Nine M10 screws of grade 12.9 hold a robot's A356 aluminium arm to its shoulder reducer, each with about 50 kN of preload under a 16 mm head, and this part must keep the pressure on the aluminium below 150 MPa. The screws stand on a 104 mm circle in three groups 120° apart, with 24° between neighbours in a group; the milled seat around the same centre is a flat band from 80 to 127 mm in diameter, with a raised island inside it and a drop outside. We build 300 robots a year, with one of these in each.

Directly under a head, the aluminium would see 50,000 N on π/4 × (16² − 11²) = 106 mm², or 472 MPa. One steel ring under all nine heads spreads that.

At 124 mm outside and 82 mm inside, the ring is 21 mm wide. It stays 1.5 mm inside the seat's outer edge, clears the island by 1 mm, and reaches past the heads on both sides. Neighbouring screws are 21.6 mm apart, so the middle one of each group has 21.6 × 21 − 95 = 359 mm² of ring to itself: 139 MPa.

That sum needs a ring stiff enough to spread the load over its width, hence 5 mm of C45. The shape is flat with nine plain 11 mm holes, so it is laser cut from bright plate, deburred and blackened, with no machining.

The model, in build123d:

```python
"""J2 clamp ring."""

import math
from typing import NamedTuple
from build123d import *

PITCH = {3: 0.5, 4: 0.7, 5: 0.8, 6: 1, 8: 1.25, 10: 1.5, 16: 2}
CLEARANCE = {3: 3.4, 4: 4.5, 5: 5.5, 6: 6.6, 8: 9, 10: 11, 16: 18}
COUNTERBORE = {3: 6.5, 4: 8, 5: 10, 6: 11, 8: 15, 10: 18, 16: 34}
DRILL_POINT = 140


def right(y, x=0, z=0):
    return Plane((x, y, z), (1, 0, 0), (0, -1, 0))


def polar(radius, angle):
    return radius * math.cos(math.radians(angle)), radius * math.sin(math.radians(angle))


def spun(points, plane=Plane.XY):
    """A body of revolution about the plane's z from (diameter, z) corners; a third number rounds that corner."""
    face = Face(Wire.make_polygon([(p[0] / 2, p[1]) for p in points]))
    for d, z, radius in (p for p in points if len(p) == 3):
        face = face.fillet_2d(radius, [face.vertices().sort_by_distance((d / 2, z))[0]])
    return plane * Solid.revolve(Plane.XZ * face, 360, Axis.Z)


def point_of(d, angle=DRILL_POINT):
    """The height of a drill's point."""
    return d / 2 / math.tan(math.radians(angle / 2))


class Bolts(NamedTuple):
    """A set of like screws. The heads bear on seat, whose z points to the heads; grip lies between it and the tapped face."""
    seat: Plane
    at: list
    d: int
    length: float
    grip: float
    sink: float = 0  # depth of the counterbore above the seat
    head: str = "cap"
    through: float = 0  # thickness of the tapped wall, if the thread runs through it
    lean: float = 0  # degrees by which the heads lean away from the middle of the seat
    wide: float = 0  # diameter of the counterbore, if it is wider than usual

    @property
    def pitch(self):
        return 1 if self.head == "plug" else PITCH[self.d]

    @property
    def counterbore(self):
        return self.wide or COUNTERBORE[self.d]

    @property
    def tapped(self):
        return self.through or self.length - self.grip + 2 * self.pitch

    @property
    def drilled(self):
        return self.through or self.tapped + 2 * self.pitch

    @property
    def slant(self):
        """How far a leaning hole runs on past the middle of its mouth."""
        return self.d * math.tan(math.radians(self.lean))

    def placed(self, place):
        """The same screws, once the piece that they are given in stands at place."""
        return self._replace(seat=Plane(place * self.seat.location))

    def within(self, place):
        """The same screws, seen from a piece that stands at place."""
        return self.placed(place.inverse())

    def reversed(self):
        """The same holes, seen from the tapped face."""
        return self.placed(self.seat.location * Pos(0, 0, -self.grip) * Rot(180, 0, 0) * self.seat.location.inverse())._replace(at=[(x, -y) for x, y in self.at])

    def spots(self, depth=0):
        return [self.seat.location * (Location((x, y, 0), (-y, x, 0), self.lean) if self.lean else Pos(x, y)) * Pos(0, 0, -depth) for x, y in self.at]

    def holes(self):
        """Clearance holes, with their counterbores or countersinks."""
        d, wide = CLEARANCE[self.d], self.counterbore
        mouth = [(wide, 0), (wide, self.sink), (0, self.sink)] if self.sink else [(d, 0), (0, 0)]
        if self.head == "flat":
            mouth = [(d, (d - 2.3 * self.d) / 2), (2.3 * self.d, 0), (0, 0)]
        elif self.sink:
            mouth.insert(0, (d, 0))
        tool = spun([(0, -self.grip - self.slant), (d, -self.grip - self.slant), *mouth])
        return [tool.moved(spot) for spot in self.spots()]

    def taps(self):
        """Tapped holes, with the drill's run-out under a blind thread."""
        core = self.d - self.pitch
        foot = [(0, -self.tapped)] if self.through else [(0, -self.drilled - point_of(core)), (core, -self.drilled), (core, -self.tapped)]
        tool = spun([*foot, (self.d, -self.tapped), (self.d, self.slant), (0, self.slant)])
        return [tool.moved(spot) for spot in self.spots(self.grip)]

    def threads(self):
        return [{"male": False, "d": self.d, "pitch": self.pitch, "from": tuple(a.position), "to": tuple(b.position)}
                for a, b in zip(self.spots(self.grip), self.spots(self.grip + self.tapped))]


OUTPUT_Y = -52
BOLT_Y = -70
CLAMP_RINGS, CLAMP_RING_T = [(124, 82), (86, 52)], 5  # steel rings under the heads keep the 12.9 preload below 150 MPa on the casting
J2_CARRIER_BOLTS = Bolts(right(BOLT_Y - CLAMP_RING_T), [polar(52, a + b) for a in (90, 210, 330) for b in (-24, 0, 24)], 10, 40, OUTPUT_Y - BOLT_Y + CLAMP_RING_T)
size = CLAMP_RINGS[0]
bolts = J2_CARRIER_BOLTS

with BuildPart() as plate:
    with BuildSketch():
        Circle(size[0] / 2)
        Circle(size[1] / 2, mode=Mode.SUBTRACT)
        with Locations(*bolts.at):
            Circle(CLEARANCE[bolts.d] / 2, mode=Mode.SUBTRACT)
    extrude(amount=CLAMP_RING_T)

result = plate.part
```
